The outer shell of a robotic mower floats on four posts, so that a bump from any side shifts it and can be sensed. Heights are from the post's seat on the chassis.

- Chassis: a cross of ribs, 16 mm long each way, with a spigot 5.6 mm across and 2.5 mm high. A washer of 9 mm and a 2.9 mm screw go down onto the spigot from above.
- Shell: a 3 mm panel with its underside at 25 mm and a hole of 13 mm. It is pushed on by hand and pulled off for service, without tools.
- The shell must be able to shift 5 mm in every level direction and come back by itself.
- Each post carries about 4 N at rest.
- Outdoors for years, with sun and rain under the shell's edge.
- 80,000 a year.

EPDM stands up to ozone and weather, and a rubber column gives equally in all level directions, which a leaf or a coil with guides would not.

The post is a sleeve. Its outside is 14 mm across in the middle and its wall a little over 2 mm, so it leans easily by 5 mm. It spreads to 17 mm at the foot and 18 mm under the panel, so the shell stands on a broad shoulder.

The head is a 13 mm neck for the panel's hole, 3.1 mm long, with a lip 1.5 mm wider all round. The lip is sloped above, so the shell pushes on, and because the head is hollow it can fold inward to let the shell off again.

The bore also lets washer and screw pass down to the floor. The floor is 3 mm thick over a 2.5 mm spigot, so the washer stops on the spigot and squeezes the rubber by a sixth, always the same. Two side halves and a core drawn out at the head mould it.

The model, in CadQuery:

```python
"""Shell post. A rubber sleeve, screwed down through its floor."""

import cadquery as cq

SHELL_WALL = 3
POST_L, POST_NECK, POST_BARB, POST_FLOOR = 25, 13, 1.5, 3
POST_SPIGOT = (5.6, 2.5)  # the washer seats on it, and squeezes the floor by a sixth

neck, head, hole = POST_NECK / 2, POST_L + SHELL_WALL + 0.1, POST_SPIGOT[0] / 2
post = (
    cq.Workplane("XZ")
    .polyline([
        (hole, 0), (8.5, 0), (7, 6), (7, POST_L - 5), (9, POST_L - 2), (9, POST_L),
        (neck, POST_L), (neck, head), (neck + POST_BARB, head), (neck + POST_BARB, head + 1),
        (neck - 0.7, head + 4.5), (5, head + 4.5), (4.7, POST_FLOOR), (hole, POST_FLOOR),
    ])
    .close()
    .revolve(360, (0, 0, 0), (0, 1, 0))
)

result = post
```
